The forearm of our robot hangs on a 14.99 mm steel pin that turns with it. Design what carries the pin in each of the forearm's two side walls.

The walls are aluminium, 8 mm thick, with a 22 mm bore; their outer faces are 78 mm apart and the space between them is open. Outside each wall, 0.5 mm away, is the inner ring of a ball bearing, 20.4 mm across. A screw in the pin's end clamps everything along it, ring to ring, so your piece has to pass that force on to the ring and touch nothing else out there. Between the walls a loose tube of 20 mm outside diameter, cut to suit, carries the force across.

Each wall takes up to 1,300 N. The pin must slide in by hand when the forearm is hung. 20 a year.

The clamping force has to cross the wall without squeezing the forearm. A flanged steel bush does that. It is turned from 42CrMo4 and pressed in from inside, where its 36 mm flange, 7 mm thick, seats on the wall and the loose tube keeps it there.

The pressed part is 22.05 mm for the 22 mm bore, over the wall's 8 mm, of which a lead-in at the outer end takes 0.5 mm. Under 1,300 N the wall sees 1,300 / (22 x 7.5) = 7.9 MPa. Beyond it a 20 mm nose stands out 0.5 mm and meets the inner ring alone.

Pressing closes the bore a little, so it is made 15.04 mm to leave a slip fit for the 14.99 mm pin. From flange to nose the bush is 15.5 mm long, and guides the pin over 14.5 mm between its lead-ins. Both ends of the bore have a 0.5 mm lead-in, since the pin goes in with the forearm hanging.

The part in build123d (millimetres):

```python
"""Elbow bush. Pressed into the forearm from inside; its nose bears on the inner ring."""

from build123d import *

LEAD_IN = 0.5
BEARING_W = 9
SHOULDER_D = 20
SEAT_T = 12
FORK_SPIGOT = 3.5
FORK_IN = 40  # from the forearm's middle to the plates that hold the bearings
FORK_OUT = FORK_IN + SEAT_T
FORK_BEARING = FORK_OUT - FORK_SPIGOT - BEARING_W
FOREARM_W = 78
FOREARM_WALL = 8
BUSH_D = 22.05
BUSH_BORE = 15.04
BUSH_FLANGE_D = 36
BUSH_FLANGE_T = 7
LOW = (Align.CENTER, Align.CENTER, Align.MIN)
HIGH = (Align.CENTER, Align.CENTER, Align.MAX)


def rims(builder, *diameters):
    """The round edges of these diameters."""
    return builder.edges().filter_by(GeomType.CIRCLE).filter_by(lambda e: any(abs(2 * e.radius - d) < 0.002 for d in diameters))


def ends(edges):
    """Of these edges, the lowest and the highest."""
    levels = edges.group_by(Axis.Z)
    return levels[0] + levels[-1]


with BuildPart() as bush:
    Cylinder(BUSH_FLANGE_D / 2, BUSH_FLANGE_T, align=HIGH)
    Cylinder(BUSH_D / 2, FOREARM_WALL, align=LOW)
    Cylinder(SHOULDER_D / 2, FORK_BEARING - FOREARM_W / 2 + FOREARM_WALL, align=LOW)
    Hole(BUSH_BORE / 2)
    chamfer([*ends(rims(bush, BUSH_BORE)), rims(bush, BUSH_D).sort_by(Axis.Z)[-1], rims(bush, BUSH_FLANGE_D).sort_by(Axis.Z)[0]], LEAD_IN)

result = bush.part
```
